- Job: guide a slide-in battery pack on a robot's base plate, and give its latch something to hold.
- Datum: top of the plate (z = 0), centre line (x = 0), the pack's front end when home (y = 0, rearward positive).
- Pack: 190 wide, 205 long, 108 high, 5 kg. It slides on the plate. Ears 222 wide project at its sides from y = 202.
- Side guidance: within about 0.5 mm, for the connector ahead.
- Latch bolt, on the pack's door: 16 wide, 6 thick, centred at y = 228. It rises to z = 113.5, drops 6 to release, and has a 5 mm bevel on its leading top edge.
- Plate: M4 threads at x = ±106.5, y = 85 and 185.
- Room: x within ±115, z below 135, y below 236.
- Load on the bolt: about 15 N, when the robot brakes while backing down a 5 degree ramp.
- The pack must shed heat upward. Dry indoor use.
- 6,000 a year.

The pack rests on the plate, so the bay only has to steer it and hold the bolt. One strip of 2 mm mild steel, blanked, pierced and bent to a hat section, does both. It is zinc plated.

The walls stand 191 mm apart inside, which leaves 0.5 mm each side of the pack. The roof clears it by 2 mm. The bay is 200 mm long and so ends 2 mm short of the pack's ears. Its feet turn outward onto the four threads, where a driver reaches them from above.

The bolt sits behind the bay, so a tongue 44 mm wide runs 35 mm out from the roof. Its underside is at z = 110: the bolt's bevel meets it first and is pressed down, then the bolt rises 3.5 mm into a slot of 20 x 7.2 mm. At 15 N the 2 mm sheet is ample. A window of 150 x 140 mm in the roof lets the pack's heat out.

CAD program (CadQuery, mm):

```python
"""Battery bay. The origin is on the floor under the robot's middle: the plate's top is at z = 71, and the pack's front end at y = 15."""

import cadquery as cq

PLATE_Z = 65
PLATE_T = 6
PLATE_TOP = PLATE_Z + PLATE_T
BATTERY = (190, 205, 108)  # 7S8P pack of 18650 cells
BATTERY_Y, BAY_T, BAY_X, BAY_ROOF = 15, 2, 96.5, 182  # the bay leads the pack within 0.5
BATTERY_END, BATTERY_EAR = BATTERY_Y + BATTERY[1], 3
BAY_END = BATTERY_END - BATTERY_EAR - 2
BAY_MIDDLE = (BATTERY_Y + BAY_END) / 2
BAY_IN, BAY_OUT = BAY_X - BAY_T / 2, BAY_X + BAY_T / 2  # the wall's two sides
ROOF_IN, ROOF_OUT = BAY_ROOF - BAY_T / 2, BAY_ROOF + BAY_T / 2
BAY_LINE = [
    (BAY_IN, ROOF_IN),
    (BAY_IN, PLATE_TOP),
    (BAY_X + 17, PLATE_TOP),
    (BAY_X + 17, PLATE_TOP + BAY_T),
    (BAY_OUT, PLATE_TOP + BAY_T),
    (BAY_OUT, ROOF_OUT),
]
BOLT = (16, 6)
BOLT_Y = 243
KEEPER_END = 250


def both(points):
    """Each point and its mirror image."""
    return [(side * p[0], *p[1:]) for p in points for side in (1, -1)[:1 + bool(p[0])]]


BAY_SCREWS = both([(BAY_X + 10, 100), (BAY_X + 10, 200)])
BAY_BENDS = both([  # x, z, radius
    (BAY_IN, ROOF_IN, BAY_T),
    (BAY_OUT, ROOF_OUT, 2 * BAY_T),
    (BAY_OUT, PLATE_TOP + BAY_T, BAY_T),
    (BAY_IN, PLATE_TOP, 2 * BAY_T),
])


def rounded(y, length, width, height, radius):
    """A block with rounded corners, centred on the roof's middle plane at y."""
    return (
        cq.Workplane("XY", origin=(0, y, BAY_ROOF))
        .box(length, width, height)
        .edges("|Z")
        .fillet(radius)
    )


# the bent strip
bay = (
    cq.Workplane("XZ", origin=(0, BAY_END, 0))
    .polyline(BAY_LINE + [(-x, z) for x, z in reversed(BAY_LINE)])
    .close()
    .extrude(BAY_END - BATTERY_Y)
)
for x, z, radius in BAY_BENDS:
    bay = bay.edges(cq.selectors.NearestToPointSelector((x, BAY_MIDDLE, z))).fillet(radius)

# the tongue that the latch's bolt enters
bay = bay.union(rounded(BAY_END, 44, 2 * (KEEPER_END - BAY_END), BAY_T, 3))
bay = bay.cut(rounded(BOLT_Y, BOLT[0] + 4, BOLT[1] + 1.2, 2 * BAY_T, 1))
bay = bay.cut(rounded(BAY_MIDDLE - 5, 150, 140, 2 * BAY_T, 12))  # air for the pack

screws = (
    cq.Workplane("XY", origin=(0, 0, PLATE_TOP))
    .pushPoints(BAY_SCREWS)
    .circle(4.5 / 2)
    .extrude(BAY_T + 1, both=True)
)

result = bay.cut(screws)
```
